Between samples, a sampler's needle dips into a station that rinses its outside. The same station drains the drip tray above it. Heights are from the top of the instrument's deck, on the needle's axis.

- The sample needle is 1.0 mm across. Its tip stops at −8 and may overrun to −10. Up to +10 it has been wetted by sample, and that length must be washed by solvent leaving its tip.
- An air needle round it ends at +14 and must stay dry.
- The deck is 1.5 mm thick; its opening will be cut to suit.
- The drip tray's underside is at +24, with a 9 mm drain hole on the axis. The joint must be tight, and the tray can press the part down.
- Waste leaves downward by a hose of 4 mm bore. A chassis lies at −39.
- All common HPLC solvents, acids included.
- The part must not turn when the hose is pulled.
- 400 a year.

Solvent should rise along the whole soiled length and then leave. The needle therefore enters a blind well, 3 mm across, with its floor at −10.5. Solvent from the tip climbs round the needle and spills over a weir at +10. The air needle stays 4 mm above that, or 2 mm at full overrun.

Above the weir a 12.5 mm basin also catches the tray's drain. A 3 mm hole beside the well leads down to a cross hole, which joins the outlet under the well's floor. The cross hole's mouth is plugged with a ball.

PTFE withstands all the solvents. The cup is turned from rod and drilled from each end, with a 4.6 mm barb for the hose.

A 20 mm collar rests on the deck, and its top leaves 1.2 mm under the tray for an O-ring round a short spigot. A flat on the 16 mm shank keys the cup in the deck.

CAD program (FreeCAD, mm):

```python
"""Wash cup. Its origin is on the needle's axis at the lower end of the barb, 27 below the top of the deck; DECK, TRAY_UNDER, NEEDLE_TIP and AIR_TIP are heights over the bench."""

import FreeCAD as App
import Part
from FreeCAD import Vector

DECK = 121
TRAY_UNDER = 145
HOSE_BARB = 4.6
SWING_FOOT, BLOCK, SPAN, BUMPER = 127, 8, 102, 8
SWING_HEAD = SWING_FOOT + BLOCK + SPAN
BUSH_LONG = 17
HUB_UNDER, HUB_HIGH = 145, 2 * BUSH_LONG
LIFT = (SWING_FOOT + BLOCK + BUMPER - HUB_UNDER, SWING_HEAD - BUMPER - HUB_UNDER - HUB_HIGH)
NEEDLE_TIP = 113
AIR_TIP = 135
SEAL_SQUEEZED = 1.2
UP = Vector(0, 0, 1)
DOWN = Vector(0, 0, -1)
AFT = Vector(-1, 0, 0)


def turned(*profile):
    """Revolves a profile of (radius, z) about z, all round."""
    points = [Vector(r, 0, z) for r, z in profile]
    face = Part.Face(Part.makePolygon(points + points[:1]))
    return face.revolve(Vector(0, 0, 0), UP, 360)


def drill(shape, place, way, d, depth, point=False):
    """Drills from a place on the face which looks that way, into the work."""
    shape = shape.cut(Part.makeCylinder(d / 2, depth, place, -way))
    if point:
        shape = shape.cut(Part.makeCone(d / 2, 0, 0.3 * d, place - way * depth, -way))
    return shape


CUP_UNDER, CUP_R, CUP_BASIN, CUP_WELL, CUP_DRAIN, CUP_OUTLET, CUP_CROSS = 94, 8, 12.5, 3, 3, 2.5, 2.9
CUP_WEIR, CUP_FLOOR, CUP_LINK, CUP_DRAIN_R = AIR_TIP - 4 - CUP_UNDER, NEEDLE_TIP + LIFT[0] - 0.5 - CUP_UNDER, 12, 4.4
CUP_SHOULDER, CUP_NECK, CUP_FLAT = DECK - CUP_UNDER, TRAY_UNDER - SEAL_SQUEEZED - CUP_UNDER, CUP_R - 1
CUP_LOW = [(1.8, 0), (HOSE_BARB / 2, 2.5), (2, 2.5), (2, 8), (CUP_R - 0.5, 8), (CUP_R, 8.5), (CUP_R, CUP_SHOULDER), (10, CUP_SHOULDER), (10, CUP_NECK)]
CUP_SPIGOT = [(7.5, CUP_NECK), (7.5, CUP_NECK + 0.6), (7.2, CUP_NECK + 0.9)]

top = CUP_SPIGOT[-1][1]
p = turned((0, 0), *CUP_LOW, *CUP_SPIGOT, (0, top))
p = p.cut(Part.makeBox(4 * CUP_R, CUP_R, CUP_SHOULDER, Vector(-2 * CUP_R, -CUP_FLAT - CUP_R, 0)))  # keys it in the deck
p = drill(p, Vector(0, 0, top), UP, CUP_BASIN, top - CUP_WEIR)
p = drill(p, Vector(0, 0, CUP_WEIR), UP, CUP_WELL, CUP_WEIR - CUP_FLOOR, point=True)
p = drill(p, Vector(CUP_DRAIN_R, 0, CUP_WEIR), UP, CUP_DRAIN, CUP_WEIR - CUP_LINK + 1.5, point=True)
p = drill(p, Vector(0, 0, 0), DOWN, CUP_OUTLET, CUP_LINK)
p = drill(p, Vector(-CUP_R, 0, CUP_LINK), AFT, CUP_CROSS, CUP_R + CUP_DRAIN_R)  # links drain and outlet under the well; a ball plugs its mouth

result = p.removeSplitter()
Part.show(result)
```
